A welded steel equipment tub is open at the top and at its sloped ends. This part bridges the tub where the flat top meets a slope of 33° to the horizontal, and gives two foam gaskets a seat. The wall flanges it joins are 2 mm steel, with their edges 392 mm apart. Measured from the corner line of the two planes, one gasket covers 2 to 24 mm inward on the flat, the other 6 to 26 mm down the slope; each is squeezed from 3 to 2 mm. Screwdrivers pass vertically on both sides, so the part must stay within 27 mm inward and 26 mm outward of the corner, measured horizontally, and within 25 mm below it. It works outdoors, in splash water. We need 40 a year.

The gaskets need two flat bands that meet at 33°, and the part has to weld to steel flanges. A folded strip of S235 does both, laser-cut and bent on standard tools, then coated together with the tub.

Both legs are 26 mm from the corner. That carries each foam band to within about a millimetre of its full width, and ends on the slope 22 mm out horizontally, clear of the screwdrivers. The length is 392 mm, so the ends butt against the flange edges and the outer faces lie flush with them; a lap would put a step under the foam.

The only load is the foam's pressure, so 1.5 mm sheet is enough if the free edge can't sag. A second fold turns the inner edge down by 14 mm and stiffens the flat leg over the whole span. The slope leg stiffens the other side in the same way. Both folds are straight and run the full length, so the blank is a plain rectangle.

The model, in FreeCAD:

```python
"""Header. Joins the walls at the top of a slope, and seats the gaskets of panel and deck.

x runs along the part and z up; the corner line of the two planes lies at y = -239.5, z = 365, and the slope falls toward -y.
"""

import math
import FreeCAD as App
import Part
from FreeCAD import Vector

BODY_L, BODY_W = 700, 440
SHEET = 2  # floor, walls, end panels, battery tray; every bend's inside radius is one thickness
THIN = 1.5  # headers, crossmembers and floor ribs
WALL_X = BODY_W / 2
FLANGE_W = 24  # the walls' inward flanges
OPENING_X = WALL_X - FLANGE_W
HEADER_W, HEADER_DROP = 26, 14
SEAL_GAP = 2
PANEL_Y = BODY_L / 2
KNEE_Z = 298
SLOPE = 33
DECK_T = 4
DECK_TOP = 371
TUB_Y = PANEL_Y - SHEET - SEAL_GAP
TUB_TOP = DECK_TOP - DECK_T - SEAL_GAP
KNEE_SHIFT = (SHEET + SEAL_GAP) * math.tan(math.radians(45 - SLOPE / 2))
TUB_KNEE = KNEE_Z - KNEE_SHIFT
TUB_SLOPE_L = (TUB_TOP - TUB_KNEE) / math.sin(math.radians(SLOPE))
TUB_TOP_Y = TUB_Y - TUB_SLOPE_L * math.cos(math.radians(SLOPE))


def up_slope(y, z, length):
    return y + length * math.cos(math.radians(SLOPE)), z + length * math.sin(math.radians(SLOPE))


def fillet_bends(shape, corners, radius):
    """Rounds the edges that run along x through the corners (y, z)."""
    places = [Vector(0, y, z) for y, z in corners]
    edges = [e for e in shape.Edges if any(e.CenterOfMass.distanceToPoint(p) < 0.01 for p in places)]
    return shape.makeFillet(radius, edges)


inner = -TUB_TOP_Y + HEADER_W
low_y, low_z = up_slope(-TUB_TOP_Y, TUB_TOP, -HEADER_W)
top = [(low_y, low_z), (-TUB_TOP_Y, TUB_TOP), (inner, TUB_TOP), (inner, TUB_TOP - HEADER_DROP)]
under = [
    (low_y + THIN * math.sin(math.radians(SLOPE)), low_z - THIN * math.cos(math.radians(SLOPE))),
    (-TUB_TOP_Y + THIN * math.tan(math.radians(SLOPE / 2)), TUB_TOP - THIN),
    (inner - THIN, TUB_TOP - THIN),
    (inner - THIN, TUB_TOP - HEADER_DROP),
]

points = [Vector(-OPENING_X, y, z) for y, z in top + under[::-1]]
section = Part.Face(Part.makePolygon(points + points[:1]))
header = section.extrude(Vector(2 * OPENING_X, 0, 0))
header = fillet_bends(header, top[1:3], 2 * THIN)
header = fillet_bends(header, under[1:3], THIN)

result = header
Part.show(result)
```
